Two SFP modules sit belly to belly, one above the other. The piece between them guides both and latches each by its post.

Datum (mm): x rearward from the mouths, y from the column's middle, z from the plane midway between the ports.

- Port faces at z = ±3.4; side walls, 0.25 thick, with inner faces at y = ±7.0.
- Wall slits, 0.4 high, at z = ±3.275. At -y: x = 29.55, 15.05, 3.05. At +y: x = 33.55, 19.05, 6.05. Slits are 2.1 long, but the foremost at +y are 1.96 for a tight fit.
- Neighbours' tabs reach 1.1 in through the same walls, at the opposite side's first and last x.
- A connector starts at x = 48.8.
- Module 8.55 high in an 8.95 port; post 2.65 x 2.6 x 0.65, caught 2.35 behind the mouth. INF-8074 allows a latch 5.1 wide.
- Pull: 90 N on each module.
- Cooling air enters here, at the front.
- 200,000 a year.

Both latches need room to bend away from their modules, and the space between the ports offers it. One strip of 0.25 hard nickel silver is folded into a U, closed at the mouth by a web between two round bends of 1.25 radius. The die frees a tongue from each leg, and the same bends shape the lips.

Each tongue is 5 wide and stands 0.65 into its port, so it touches every module. The notch in the web is 2.6 deep and stops the lip after 1.6, beyond the 1.3 that it needs. The post's hole is 3.1 wide; the legs beside it see 90 / (1.9 x 0.25) = 189 MPa, against a yield of 550.

Twelve tabs, 2 wide, lead the pull into the walls. Those at -y are folded, except the middle ones, which end flush; at +y the wall is pressed on, and the tight front slits bond the seam. Notches clear the neighbours' tabs. Two 3 x 2 slots in the web admit air.

The part in FreeCAD (millimetres):

```python
"""Separator. U between two ports. Its tabs are folded behind the wall at -y; the wall at +y is pressed on.

Here x runs from the cage's rear to the mouths, which are at 63.25, and z from the cage's roof to the board; midway between the ports it is 12.6.
"""

import FreeCAD as App
import Part
from FreeCAD import Vector
from math import asin, cos, pi, sin, tan

T = 0.25
PORT_W, PORT_H, PORT_L = 14, 8.95, 48.8
LENGTH, HEIGHT = 63.25, 25.2
FIT = 0.1
PITCH = PORT_W + T
MID_Z = HEIGHT / 2
BACK_X = LENGTH - PORT_L
VENT_D = 2
VENT_STEP = 9
ROOF_VENTS = [(20 + i * VENT_STEP, y) for i in range(4) for y in (-4, 0, 4)]  # also in the separators
WEB_VENT_Y = 5.15
WEB_VENT_H = 3
TAB_L = 1.1
TAB_R = 0.2
TAB_LEAD = 0.25
SIDE_TAB_W = 2
SIDE_TAB_X = {-1: (33.7, 48.2, 60.2), 1: (29.7, 44.2, 57.2)}  # at -y and at +y, each from the rear to the mouth
DECK = MID_Z - T - PORT_H  # from the middle to a port
PLATE_Z = MID_Z - DECK + T / 2
LATCH_ROOT, LATCH_W, LATCH_GAP, LATCH_NOTCH = 48, 5, 0.3, 2.6  # INF-8074 allows a tongue 5.1 wide; the notch's floor stops the lip
LATCH_KNEE, LATCH_RISE = 54, 0.65  # it leaves 8.3 of the port, so it presses on every module
WEB_X, WEB_R, LIP_L = LENGTH - FIT - T / 2, 1.25, 0.25
CATCH_X, HOLE_W, HOLE_POINT, HOLE_R = LENGTH - 2.35, 3.1, 1.2, 0.2


def strip(line, width, r):
    """Bent strip along a middle line of (x, z) points, centred on y = 0."""
    corners = [Vector(x, -width / 2, z) for x, z in line]
    ways = [(b - a).normalize() for a, b in zip(corners, corners[1:])]
    sides = [Vector(-way.z, 0, way.x) for way in ways]
    angles = [a.getAngle(b) for a, b in zip(ways, ways[1:])]
    # length that each bend takes from the straights beside it
    runs = [0, *[(r + T / 2) * tan(angle / 2) for angle in angles], 0]
    edges, ends = [], []
    for offset in (-T / 2, T / 2):  # the two faces of the sheet
        straights = [
            (
                corners[i] + way * runs[i] + sides[i] * offset,
                corners[i + 1] - way * runs[i + 1] + sides[i] * offset,
            )
            for i, way in enumerate(ways)
        ]
        edges += [Part.LineSegment(start, end).toShape() for start, end in straights]
        for i, angle in enumerate(angles):
            inward = (ways[i + 1] - ways[i]).normalize()
            middle = corners[i + 1] + inward * ((r + T / 2) * (1 / cos(angle / 2) - 1))
            middle = middle + (sides[i] + sides[i + 1]).normalize() * offset
            edges.append(Part.Arc(straights[i][1], middle, straights[i + 1][0]).toShape())
        ends.append((straights[0][0], straights[-1][1]))
    edges += [Part.LineSegment(a, b).toShape() for a, b in zip(*ends)]
    profile = Part.Wire(Part.sortEdges(edges)[0])
    return Part.Face(profile).extrude(Vector(0, width, 0))


def tab(width, folded):
    """Tab that rises along z through one sheet; folded, it lies on that sheet toward +x."""
    if folded:
        part = strip([(0, 0), (0, 1.5 * T), (TAB_L, 1.5 * T)], width, TAB_R)
        end = max(part.Faces, key=lambda face: face.CenterOfMass.x)
    else:
        height = 1.5 * T + TAB_L - (2 - pi / 2) * (TAB_R + T / 2)
        part = Part.makeBox(T, width, height, Vector(-T / 2, -width / 2, 0))
        end = max(part.Faces, key=lambda face: face.CenterOfMass.z)
    edges = [e for e in end.Edges if abs(e.tangentAt(e.FirstParameter).y) < 0.5]
    return part.makeChamfer(TAB_LEAD, edges)


half, reach, bend = HOLE_W / 2, WEB_X - LATCH_KNEE, WEB_R + T / 2
tilt = asin(LATCH_RISE / (reach - bend))
lip = [
    (LATCH_KNEE + reach * cos(tilt) + up * sin(tilt), PLATE_Z - reach * sin(tilt) + up * cos(tilt))
    for up in (0, bend + LIP_L)
]
separator = strip([(BACK_X + 2 * FIT, PLATE_Z), (WEB_X, PLATE_Z), (WEB_X, MID_Z)], PORT_W, WEB_R)

# frees the latch tongue
notch_w = LATCH_W + 2 * LATCH_GAP
notch = Part.makeBox(
    LENGTH - LATCH_ROOT, notch_w, LATCH_NOTCH, Vector(LATCH_ROOT, -notch_w / 2, PLATE_Z - T / 2)
)
tongue = strip([(LATCH_ROOT, PLATE_Z), (LATCH_KNEE, PLATE_Z), *lip], LATCH_W, WEB_R)
separator = separator.cut(notch).fuse(tongue)

depth = LATCH_RISE + T
bottom = PLATE_Z - depth

# hole for the module's post
outline = [
    (CATCH_X, -half),
    (CATCH_X, half),
    (CATCH_X - HOLE_W, half),
    (CATCH_X - HOLE_W - HOLE_POINT, 0),
    (CATCH_X - HOLE_W, -half),
    (CATCH_X, -half),
]
catch = Part.Face(Part.makePolygon([Vector(x, y, bottom) for x, y in outline])).extrude(Vector(0, 0, 2 * depth))
upright = [e for e in catch.Edges if abs(e.tangentAt(e.FirstParameter).z) > 0.5]
holes = [catch.makeFillet(HOLE_R, upright)]

holes += [
    Part.makeCylinder(VENT_D / 2, 2 * depth, Vector(x, y, bottom))
    for x, y in ROOF_VENTS
    if x < SIDE_TAB_X[1][1]
]

# room for the neighbours' tabs
room_l, room_w = SIDE_TAB_W + 2 * T, 2 * (TAB_L + T)
holes += [
    Part.makeBox(room_l, room_w, 2 * depth, Vector(x - room_l / 2, side * PORT_W / 2 - room_w / 2, bottom))
    for side in (-1, 1)
    for x in SIDE_TAB_X[-side][::2]
]
separator = separator.cut(holes)

for side in (-1, 1):
    rear, flush, front = SIDE_TAB_X[side]
    side_tab = tab(SIDE_TAB_W, side == -1)
    turn = App.Rotation(Vector(0, 0, 1), Vector(side, 0, 0), Vector(0, side, 0))
    for x in (rear, front):
        placed = side_tab.copy()
        placed.Placement = App.Placement(Vector(x, side * PORT_W / 2, PLATE_Z), turn)
        separator = separator.fuse(placed)
    corner = Vector(flush - SIDE_TAB_W / 2, side * PITCH / 2 - T / 2, PLATE_Z - T / 2)
    separator = separator.fuse(Part.makeBox(SIDE_TAB_W, T, T, corner))

separator = separator.fuse(separator.mirror(Vector(0, 0, MID_Z), Vector(0, 0, 1)))

vent_r, vent_rise = VENT_D / 2, (WEB_VENT_H - VENT_D) / 2
for y in (-WEB_VENT_Y, WEB_VENT_Y):
    a, b, c, d, top, low = [
        Vector(WEB_X - T, y + dy, MID_Z + dz)
        for dy, dz in (
            (-vent_r, -vent_rise),
            (-vent_r, vent_rise),
            (vent_r, vent_rise),
            (vent_r, -vent_rise),
            (0, WEB_VENT_H / 2),
            (0, -WEB_VENT_H / 2),
        )
    ]
    slot = Part.Wire([
        Part.LineSegment(a, b).toShape(),
        Part.Arc(b, top, c).toShape(),
        Part.LineSegment(c, d).toShape(),
        Part.Arc(d, low, a).toShape(),
    ])
    separator = separator.cut(Part.Face(slot).extrude(Vector(2 * T, 0, 0)))

result = separator.removeSplitter()
Part.show(result)
```
